- Holds a vacuum head away from a robot's flange, so that the wrist clears the stack.
- Datum: the flange's face.
- At the flange end, a steel disc from −6 to 10 mm has a hole of 40.2 mm.
- At the head end, a steel block from 260 to 300 mm has a hole of 40.2 mm. Its outer face at 300 mm must stay flat for the plate that is screwed on.
- Both neighbours are welded to it.
- Load: swings with a 20 kg carton bend it with about 120 N m at the disc, to and fro, at every pick, and with up to 170 N m in harder swings.
- Air and cables run outside it.
- 500 a year, in a hall that is hosed down.

A swing at every pick makes this a fatigue case, and the weld at the disc is its weak place. A tube of 40 mm with a 10 mm wall has a section modulus of 5,890 mm³, so even 170 N m gives only 29 MPa each way. With a 5 mm wall it would be 40 MPa. I take the thick wall, in S355, which welds well.

The holes fix the outside at 40 mm, so cold-drawn precision tube fits as it comes: it is at most 0.15 mm over size, and the holes leave 0.2 mm. Hot-finished tube can be 0.5 mm over and may not go in. Two saw cuts finish it, with no machining.

The length is 300 mm, from −6 to 294 mm. At the flange end the tube is level with the disc's rear face. At the other end it stops 6 mm short of the block's face. The weld bead lies in that recess, and the face stays flat. Paint follows after welding.

The part in build123d (millimetres):

```python
"""Tool stem."""

from collections import namedtuple
from build123d import *

def outline(points, plane=Plane.XY):
    """A face within points (x, y) or (x, y, corner radius)."""
    face = Face(Wire.make_polygon([p[:2] for p in points]))
    for x, y, radius in (p for p in points if len(p) > 2 and p[2]):
        face = face.fillet_2d(radius, [face.vertices().sort_by_distance((x, y, 0))[0]])
    return plane * (face if face.normal_at().Z > 0 else -face)


def turn(profile, plane=Plane.XY, mode=Mode.ADD):
    """Revolves (diameter, height) or (diameter, height, corner radius) about the plane's normal."""
    half = outline([(p[0] / 2, *p[1:]) for p in profile], Plane(plane.origin, plane.x_dir, -plane.y_dir))
    revolve(half, Axis(plane.origin, plane.z_dir), mode=mode)


def sleeve(outer, bore, start, end, edge=0):
    """The profile of a ring, for turn(), with its four edges chamfered."""
    if not edge:
        return [(bore, start), (outer, start), (outer, end), (bore, end)]
    e = 2 * edge
    return [(bore + e, start), (outer - e, start), (outer, start + edge), (outer, end - edge), (outer - e, end), (bore + e, end), (bore, end - edge),
        (bore, start + edge)]


def sink(*patterns):
    drills = []
    for holes in patterns:
        steps = [(holes.thread, 0), (holes.thread, -holes.length), (holes.d, -holes.length)] if holes.thread else [(holes.d, 0)]
        drill = Solid.revolve(outline([(0, 0), *((d / 2, z) for d, z in steps), (holes.d / 2, -holes.depth), (0, -holes.depth)], Plane.XZ), 360, Axis.Z)
        drills += seats(holes.face, holes.spots, piece=drill)
    if drills:
        add(drills, mode=Mode.SUBTRACT)


def seats(face, spots, height=0, piece=None):
    """The places at that height over spots of a face, or a piece in each of them."""
    places = [face.location * Pos(x, y, height) for x, y in spots]
    return [place * piece for place in places] if piece else places


def turned(profile, *holes):
    with BuildPart() as part:
        turn(profile)
        sink(*holes)
    return part.part


Tube = namedtuple("Tube", "d bore start end")
STEM_D = 40
STEM_END = 300
STEM_WALL = 10  # of steel: a swing of 1.2 g with a carton bends its weld by 28 MPa each way
STEM = Tube(STEM_D, STEM_D - 2 * STEM_WALL, -6, STEM_END - 6)  # it ends short of its foot's face, to leave room for the bead

result = turned(sleeve(*STEM))
```
